- Carries the mains inlet, serial socket and earth screw at the back of a bench instrument, and is the point where its earth leads meet.
- It closes a window 132 wide x 56 high in a 2 mm rear wall. The instrument's flat floor is level with the window's lower edge.
- Datum: middle of the window's lower edge; x along the wall, to the left as seen from outside, z up.
- Wall screws: M4 at x = ±77, z = 24.
- Mains inlet at x = 34, z = 29: body 56.6 x 27.6, long side level; flange 60 x 51; two M3 screws at 20 above and below its centre.
- 9-pole D-sub at x = -17, z = 29, upright, screws 25 apart.
- Earth screw M4 at x = -42, z = 29.
- Inlet flange (3 thick), its rocker (8 proud) and screw heads must stay inside the wall's outer face.
- Indoor use; 150 a year.

Fittings that may not stand out of the wall need a recess, so the panel is a shallow box with wings. I laser-cut and bend it from 1.5 mm 5052 aluminium. Its face lies 13.5 mm inside the wall's outer face, which clears the inlet's rocker, 8 mm proud, and the earth screw's head.

The recess is 132 mm wide inside, flush with the window's sides. The wings reach to 170 mm overall and lie against the wall's inner face, with holes for clinch nuts at ±77, so the screws go in from outside. A bent lip closes the top. The bottom stays open because the instrument's floor closes it. Side walls and lip stop short of each other at the upper corners, so all the bends can be folded.

The inlet gets a 57 x 28 opening and two holes for M3 clinch nuts. The sheet stays uncoated: paint would insulate the earth terminals.

CAD program (build123d, mm):

```python
"""Port panel. x and z are the brief's; y points out of the instrument, from the inner side of the recessed face, 15 mm inside the wall's outer face."""

from math import radians, tan
from build123d import *

X, Y, Z = Vector(1, 0, 0), Vector(0, 1, 0), Vector(0, 0, 1)
DOWN = (Align.CENTER, Align.CENTER, Align.MAX)
CUT = Mode.SUBTRACT
SHEET = 2
THIN = 1.5
PLATE = 10
BACK = 630
FOOT_H = 8
BASE_BACK = BACK - SHEET
SEAM = 0.3
FLOOR = FOOT_H + PLATE
PORT_X, PORT_W, PORT_H, PORT_D, WING = 204, 132, 56, 13, 19
INLET_X, SERIAL_X, EARTH_X, PORT_Z = 238, 187, 162, 47
CAP, BUTTON, FLAT, GRUB, TAPPING = "ISO4762", "ISO7380", "ISO10642", "ISO4026", "TAPPING"
PITCH = {3: 0.5, 4: 0.7, 5: 0.8, 6: 1, 8: 1.25}
CLEARANCE = {2.2: 2.9, 2.9: 3.2, 3: 3.4, 4: 4.5, 5: 5.5, 6: 6.6}
CAP_HEAD = {3: 5.5, 4: 7, 5: 8.5, 6: 10}
CLINCH = {3: (4.2, 6.3, 1.5), 4: (5.4, 7.9, 2)}  # shank, body, height


def at(point, up=Z, across=None):
    return Location(Plane(origin=point, x_dir=across, z_dir=up))


def row(up, *points):
    return [at(point, up) for point in points]


def within(origin, places):
    return [origin.inverse() * place for place in places]


def outline(*corners):
    """A face from corners (x, y) or (x, y, radius)."""
    with BuildSketch() as s:
        Polygon(*[c[:2] for c in corners], align=None)
        for x, y, radius in (c for c in corners if len(c) == 3):
            fillet(s.vertices().sort_by_distance((x, y, 0))[0], radius)
    return s.sketch


def folded(t, *path):
    """The section of a bent sheet that lies left of path; a corner may give its inside radius, else that is t."""
    points = [Vector(*p[:2]) for p in path]
    sides = [Z.cross(b - a).normalized() for a, b in zip(points, points[1:])]
    right, left = [path[0]], [tuple(points[0] + sides[0] * t)[:2]]
    for corner, point, a, b in zip(path[1:], points[1:], sides, sides[1:]):
        r, turns_left = (*corner, t)[2], a.cross(b).Z > 0
        right.append((*corner[:2], r + t * turns_left))
        left.append((*tuple(point + (a + b) * (t / (1 + a.dot(b))))[:2], r + t * (not turns_left)))
    return outline(*right, path[-1], tuple(points[-1] + sides[-1] * t)[:2], *reversed(left))


def bore(places, d, depth):
    with Locations(*places):
        Cylinder(d / 2, depth, align=DOWN, mode=CUT)


def drill(places, d, depth):
    bore(places, d, depth)
    with Locations(*[place * Pos(0, 0, -depth) for place in places]):
        Cone(0, d / 2, d / 2 / tan(radians(59)), align=DOWN, mode=CUT)


def tap(places, m, depth):
    """A blind thread, with the tap drill's hole and point below it."""
    bore(places, m, depth)
    drill(places, m - PITCH[m], depth + 3 * PITCH[m])


class Screws:
    """Like screws. Places are where the heads bear, grip is what they pass before their thread, sunk the depth of the counterbore."""
    every = {}

    def __init__(self, name, kind, m, length, grip, places, sunk=0):
        self.name, self.kind, self.m, self.length, self.grip, self.places, self.sunk = name, kind, m, length, grip, places, sunk
        self.bought = f"{kind} {'' if kind == TAPPING else 'M'}{m}x{length}"
        self.names = [f"{name}-{k + 1}" for k in range(len(places))]
        self.every[name] = self

    def seats(self, more=0):
        return [place * Pos(0, 0, -self.grip - more) for place in self.places]

    def clear(self, origin):
        places = within(origin, self.places)
        bore(places, CLEARANCE[self.m], self.grip)
        if self.kind == FLAT:
            top = 1.12 * self.m + self.sunk
            with Locations(*[place * Pos(0, 0, self.sunk) for place in places]):
                Cone(0, top, top, align=DOWN, mode=CUT)
        elif self.sunk:
            bore([place * Pos(0, 0, self.sunk) for place in places], CAP_HEAD[self.m] + 1, self.sunk)

    def thread(self, origin, through=None):
        places, depth = within(origin, self.seats()), self.length - self.grip + 1.5
        if self.kind == TAPPING:
            bore(places, 0.8 * self.m, depth)
        elif through:
            bore(places, self.m, through)
        else:
            tap(places, self.m, depth)

    def copies(self):
        screw = make_screw(self.kind, self.m, self.length)
        return [place * screw for place in self.places]


PORT_AT = Pos(PORT_X, BASE_BACK - SHEET - PORT_D, FLOOR)
INLET_AT, SERIAL_AT = (at((x, PORT_AT.position.Y + THIN, PORT_Z), Y, -X) for x in (INLET_X, SERIAL_X))
PORT_SCREWS = Screws("Port screw", BUTTON, 4, 8, SHEET + THIN, row(Y, *[(PORT_X + way * (PORT_W / 2 + 11), BASE_BACK, 42) for way in (-1, 1)]))
INLET_SCREWS = Screws("Inlet screw", FLAT, 3, 8, 3 + THIN, [INLET_AT * Pos(0, y, 3) for y in (-20, 20)])
EARTH_SCREW = Screws("Earth screw", CAP, 4, 16, THIN, row(Y, (EARTH_X, PORT_AT.position.Y + THIN, PORT_Z)))


def socket(across_flats, top, depth):
    with BuildPart() as p:
        with BuildSketch(Plane.XY.offset(top)):
            RegularPolygon(across_flats / 2, 6, major_radius=False)
        extrude(amount=-depth)
    return p.part


def make_screw(kind, m, length):
    head = {CAP: [(CAP_HEAD.get(m, 0) / 2, 0), (CAP_HEAD.get(m, 0) / 2, m)], GRUB: [], FLAT: [(1.12 * m, 0)],
            BUTTON: [(0.95 * m, 0), (0.87 * m, 0.22 * m), (0.4 * m, 0.55 * m)], TAPPING: [(0.95 * m, 0), (0.95 * m, 0.48 * m), (0.6 * m, 0.83 * m)]}[kind]
    top = head[-1][1] if head else 0
    with BuildPart() as p:
        with BuildSketch(Plane.XZ):
            Polygon((0, -length), (0.38 * m, -length), (m / 2, 0.12 * m - length), (m / 2, -0.62 * m * (kind == FLAT)), *head, (0, top), align=None)
        revolve(axis=Axis.Z)
        add(socket(m * (0.78 if kind == CAP else 0.55), top, 0.4 * m), mode=CUT)
    return p.part


half, top = PORT_W / 2 + THIN, PORT_H + 4
with BuildPart() as p:
    with BuildSketch():
        add(folded(THIN, (-half - WING + THIN, PORT_D - THIN), (-half, PORT_D - THIN), (-half, 0), (half, 0), (half, PORT_D - THIN), (half + WING - THIN, PORT_D - THIN)))
    extrude(amount=top - 3 * THIN)
    with BuildSketch(Plane.YZ):
        add(folded(THIN, (PORT_D - SEAM, top), (0, top), (0, PORT_H / 2)))
    extrude(amount=half - 3 * THIN, both=True)
    with BuildSketch(*within(PORT_AT, [INLET_AT])):
        RectangleRounded(57, 28, 2)
    with BuildSketch(*within(PORT_AT, [SERIAL_AT])):
        RectangleRounded(11, 19, 2)  # D-sub 9
        with GridLocations(0, 25, 1, 2):
            Circle(1.6)
    extrude(amount=-THIN, mode=CUT)
    EARTH_SCREW.clear(PORT_AT)
    bore(within(PORT_AT, INLET_SCREWS.seats(-THIN)), CLINCH[3][0], THIN)
    bore(within(PORT_AT, PORT_SCREWS.seats(-THIN)), CLINCH[4][0], THIN)

result = p.part
```
